We need the moving half of a module's latch. A triangular post on it locks in the cage: 2.65 wide, 2.6 long, 0.65 below the body's underside, face at x 6.0. In mm, x runs rearward from the head's back, z up from the head's underside; the body's underside is z 2.7.

The base offers a slot 3.4 wide and bearing seats, open upward, at x 17, z 3.7, out to y ±2.6. A fixed bridge crosses at x 19.4…20.7, underside z 4.05. The circuit board's film is at z 4.9. A coil spring, 1.8 diameter, pushes down from that film at x 10.5 and is 1.65 long when fitted. To release, a round shoe, top z 2.7, moves forward from x 2.9 to −1.7; the post must be fully in after 2.5 and stay in. The cage pushes the post rearward with 90 N, and its tongue has to ride over the post on insertion. Quantity: 300,000 yearly.

Post, lever and pivots in one piece, at this volume, make a zinc die casting, nickel plated.

The 90 N acts 1.33 mm below the pivot and presses the lever down on the shoe, 14.1 mm ahead of the pivot, with up to 8.5 N. Should the shoe give way, the post turns further out until the tail meets the bridge with 36 N. The two 1.2 mm trunnions then share 97 N: 48.5 × 0.5 / 0.17 = 143 MPa, under zinc's yield of about 220.

A 35° ramp under the nose rides up on the shoe. At 4.2° of tilt the post lies 0.13 mm inside the underside. The nose beyond the ramp is then level and runs to x −1.9, so the post stays in for the rest of the travel. The back is sloped to come level too, at z 4.7, 0.2 below the film.

The post's front face has 3° of draft, and its rear is a ramp for the cage's tongue. A 2 mm pocket, its floor at z 3.25, holds the spring.

CAD program (CadQuery, mm):

```python
"""Latch rocker."""

from math import radians, tan
import cadquery as cq

REAR = 51
UNDER = 2.7
POST_X = REAR - 45
POST_L, POST_W, POST_H, POST_DRAFT = 2.6, 2.65, 0.65, 3  # latch post
CARD_Z = UNDER + 2.25
PLAY = 0.1
DWELL = 0.6
ROCKER_TILT = 4.2
CAM_ANGLE = 35
NOSE_X = -1.9
NOSE_T = 0.85
PIVOT, TRUNNION_D, TRUNNION_Y, ROCKER_W = (17, 3.7), 1.2, 2.5, 3.2
BRIDGE_X, BRIDGE_Z = (19.4, 20.7), (4.05, 4.7)  # lies over the rocker's tail and keeps the trunnions in their seats
SHOE_X = 2.9
PRESS_D = 1.8
PRESS_X = 10.5
PRESS_Z = 3.25


def rocker_lines():
    """The rocker's underside and its back, from nose to tail. With the rocker lifted, the nose's dwell and the back lie level."""
    (x, _), tilt, slope = PIVOT, tan(radians(ROCKER_TILT)), tan(radians(CAM_ANGLE))
    knee, roof, tail, tail_top = SHOE_X - DWELL, BRIDGE_Z[1], BRIDGE_X[1] - 0.4, BRIDGE_Z[0] - 0.05
    foot = knee - (x - knee) * tilt / (slope - tilt)
    under = [(NOSE_X, UNDER - (x - NOSE_X) * tilt), (foot, UNDER - (x - foot) * tilt), (knee, UNDER), (x, UNDER), (tail, UNDER + 0.3)]
    back = [(NOSE_X, under[0][1] + NOSE_T), (foot - 0.3, under[1][1] + NOSE_T), (knee - 0.5, roof - (x - knee + 0.5) * tilt),
            (x, roof), (x + 1.5, tail_top), (tail, tail_top)]
    return under, back


end, (under, back) = POST_X + POST_L, rocker_lines()
rocker = cq.Workplane("XZ").polyline(under + back[::-1]).close().extrude(ROCKER_W / 2, both=True)
trunnions = cq.Workplane("XZ").moveTo(*PIVOT).circle(TRUNNION_D / 2).extrude(TRUNNION_Y, both=True)
press = (
    cq.Workplane("XY", origin=(PRESS_X, 0, PRESS_Z))
    .circle(PRESS_D / 2 + PLAY)
    .extrude(CARD_Z - PRESS_Z)
)

# Triangular post; its ramp rides over the cage's tongue
post_side = (
    cq.Workplane("XZ")
    .polyline([
        (POST_X, UNDER),
        (POST_X + POST_H * tan(radians(POST_DRAFT)), UNDER - POST_H),
        (POST_X + 0.4, UNDER - POST_H),
        (end, UNDER),
    ])
    .close()
    .extrude(POST_W, both=True)
)
post = (
    cq.Workplane("XY", origin=(0, 0, UNDER))
    .polyline([(POST_X, -POST_W / 2), (end, -0.2), (end, 0.2), (POST_X, POST_W / 2)])
    .close()
    .extrude(-POST_H)
    .intersect(post_side)
)

result = rocker.union(trunnions).cut(press).union(post)
```
